The spring drive of a circuit breaker turns a main shaft. A lever on the shaft's end must pull and push the link to the three poles.

- Shaft end: a hexagon 17 mm across flats, 19.4 mm over its corners and 12.4 mm long from a shoulder, tapped M8.
- The shaft turns 40° between open and closed, and the lever swings equally to both sides of straight down.
- Seen from the right, with the rear on the right-hand side and the breaker open, the lever points 20° rearward of straight down. A corner of the hexagon points 30° rearward.
- The link's pin, 9.85 mm thick for a 10 mm hole, must move 63.6 mm, measured straight from end to end.
- The link runs 13.35 mm from the shoulder, beside the lever.
- Worst torque, if a pole sticks on closing: 118 J / 0.70 rad = 169 N m. Each trip starts with a jerk.
- 600 a year, for indoor use with no upkeep of the joint.

The radius follows from the stroke: 63.6 / (2 × sin 20°) = 93 mm to the pin.

Torque passes through the hexagon with no key or weld, so the lever can come off. The bore is 17.06 mm across flats, broached after laser cutting, because any slack would be hammered wider at each trip. The pin lies 10° from a corner of the hexagon, as the shaft's position asks.

Pressure in that bore sets the thickness. Each flat bears on half its width, 4.7 × 12.4 mm, about 3.1 mm off centre. Six of them at 169 N m give 156 MPa on average and twice that at the corners. Plate of 6.35 mm would reach about 610 MPa there, above the yield of S355. At 12.7 mm the lever also stands 0.3 mm past the shaft's end, so an end screw can clamp it to the shoulder, and the link still has 0.65 mm clearance. The screw must be M8 × 16 with a hard washer, 23 mm across and 4 mm thick: its own flange, about 18 mm across, barely overlaps the bore's flats and misses the corners, which measure 19.7 mm across.

The arm tapers from an 18 mm hub radius to 11.5 mm at the pin. Beside the hub, 1.82 kN × 75 mm over 2,375 mm³ is 57 MPa.

The model, in CadQuery:

```python
"""Output lever, breaker open, seen from the right: X points to the rear, Y up, and the shaft's axis is at the origin.
Z = 0 is the face toward the link; the face at Z = 12.7 lies on the shaft's shoulder."""

import math
import cadquery as cq

MAIN_SWING = 40
OUTPUT_R = 93


def polar(r, angle, about=(0, 0)):
    return (about[0] + r * math.cos(math.radians(angle)), about[1] + r * math.sin(math.radians(angle)))


TAIL_HEX = 17
HEX_PLAY = 0.06
HEX_CRANK_T = 12.7

heading = 270 + MAIN_SWING / 2
pin = polar(OUTPUT_R, heading)
hub_r = 18
pin_r = 11.5
pin_d = 10

# Outline drawn taut round the two circles
spread = math.degrees(math.acos((hub_r - pin_r) / OUTPUT_R))
right, left = heading - spread, heading + spread

crank = (
    cq.Workplane("XY")
    .moveTo(*polar(hub_r, left))
    .threePointArc(polar(hub_r, heading + 180), polar(hub_r, right))
    .lineTo(*polar(pin_r, right, pin))
    .threePointArc(polar(pin_r, heading, pin), polar(pin_r, left, pin))
    .close()
    .extrude(HEX_CRANK_T)
)

hexagon = (
    cq.Workplane("XY")
    .polygon(6, (TAIL_HEX + HEX_PLAY) / math.cos(math.radians(30)))
    .extrude(HEX_CRANK_T)
)
pin_hole = cq.Workplane("XY").center(*pin).circle(pin_d / 2).extrude(HEX_CRANK_T)

result = crank.cut(hexagon).cut(pin_hole)
```
